This part joins the air cylinder of a pipetting head to a disposable 1000 µl tip. All heights are from the cylinder's lower face. Going up, the cylinder has a 7.8 mm bore 5.5 mm deep, then an M6 thread 7.5 mm long; a 6 x 1 mm O-ring seals in the plain bore. Going down, a stripping sleeve with a 7.9 mm bore surrounds the part as far as 67 mm and slides 5 mm further. The tip's rim seats at 68 mm and needs 9 mm of grip; its bore is 7.4 mm at the rim and narrows 0.07 mm per mm. Tips may stand 1.2 mm off centre. A stalled lift pushes up with 120 N. Users take the part out from below, with the sleeve in place, and autoclave it at 121 °C. We need 200 a year.

Steam and ethanol point to stainless 316. The part is round with a hole right through, so it is turned from thick-walled tube, and the shank is ground to slide in the sleeve.

The cone copies the tip's taper. Where the rim seats it measures 6.8 + 9 x 0.07 = 7.43 mm, 0.03 mm over the bore, so the tip stretches and grips. The end is chamfered to 5 mm: (7.4 - 5)/2 = 1.2 mm, the offset it has to catch. The part ends at 77 mm, 9 mm inside the tip, and the chamfer takes 1.2 mm of that, so the cone grips over 9 - 1.2 = 7.8 mm and misses the 9 mm needed. The cone must run on 1.2 mm further at the same taper, with the same chamfer, so that the part ends at 78.2 mm.

Above the cone the shank stays at 7.71 mm, which leaves 0.19 mm in the sleeve. Its shoulder takes the 120 N on a ring of about 18 mm², under 7 MPa, so the thread doesn't carry the push. The O-ring groove is 6.15 mm across and squeezes the 1 mm cord by 17.5%.

The sleeve hides the shank from a spanner. A 3.05 mm hex socket, 4 mm deep, is therefore broached into the end around the 3 mm airway.

CAD program (CadQuery, mm):

```python
"""Nozzle. z points up, and the cylinder's lower face lies at z = 28."""

import math

import cadquery as cq

CONE_Z = -49
CONE_D = 6.8
CONE_L = 13
CONE_NOSE = (5, 1.2)
TAPER = 0.07
SHANK_D, AIRWAY_D = CONE_D + TAPER * CONE_L, 3
NOZZLE_SOCKET, NOZZLE_PILOT, NOZZLE_THREAD, NOZZLE_STUD = (3.05, 4), (7.8, 5.5), 6, 7
NOZZLE_RELIEF = (4.6, 1.5)
SLEEVE_D = 9.6
FLANGE_TOP = 28
CYLINDER_Z = FLANGE_TOP
NOZZLE_SHOULDER, NOZZLE_SEAL_Z = CYLINDER_Z + NOZZLE_PILOT[1], CYLINDER_Z + 3
NOZZLE_GROOVE = (6.15, 1.5)


def turned(*outline):
    """A round piece from its (diameter, height) corners."""
    return (
        cq.Workplane("XZ")
        .polyline([(d / 2, z) for d, z in outline])
        .close()
        .revolve(360, (0, 0), (0, 1))
    )


def tube(outside, bore, length):
    return cq.Workplane("XY").circle(outside / 2).circle(bore / 2).extrude(length)


top, (nose_d, nose_l), (neck, width) = NOZZLE_SHOULDER + NOZZLE_STUD, CONE_NOSE, NOZZLE_RELIEF
nozzle = turned(
    (AIRWAY_D, CONE_Z), (nose_d, CONE_Z), (CONE_D + TAPER * nose_l, CONE_Z + nose_l), (SHANK_D, CONE_Z + CONE_L),
    (SHANK_D, NOZZLE_SHOULDER), (neck, NOZZLE_SHOULDER), (neck, NOZZLE_SHOULDER + width),
    (NOZZLE_THREAD, NOZZLE_SHOULDER + width), (NOZZLE_THREAD, top - 0.7), (neck, top), (AIRWAY_D, top),
)
nozzle = nozzle.cut(tube(SLEEVE_D, *NOZZLE_GROOVE).translate((0, 0, NOZZLE_SEAL_Z - NOZZLE_GROOVE[1] / 2)))
socket = (
    cq.Workplane("XY", origin=(0, 0, CONE_Z))
    .polygon(6, NOZZLE_SOCKET[0] / math.cos(math.pi / 6))
    .extrude(NOZZLE_SOCKET[1])
)

result = nozzle.cut(socket)
```
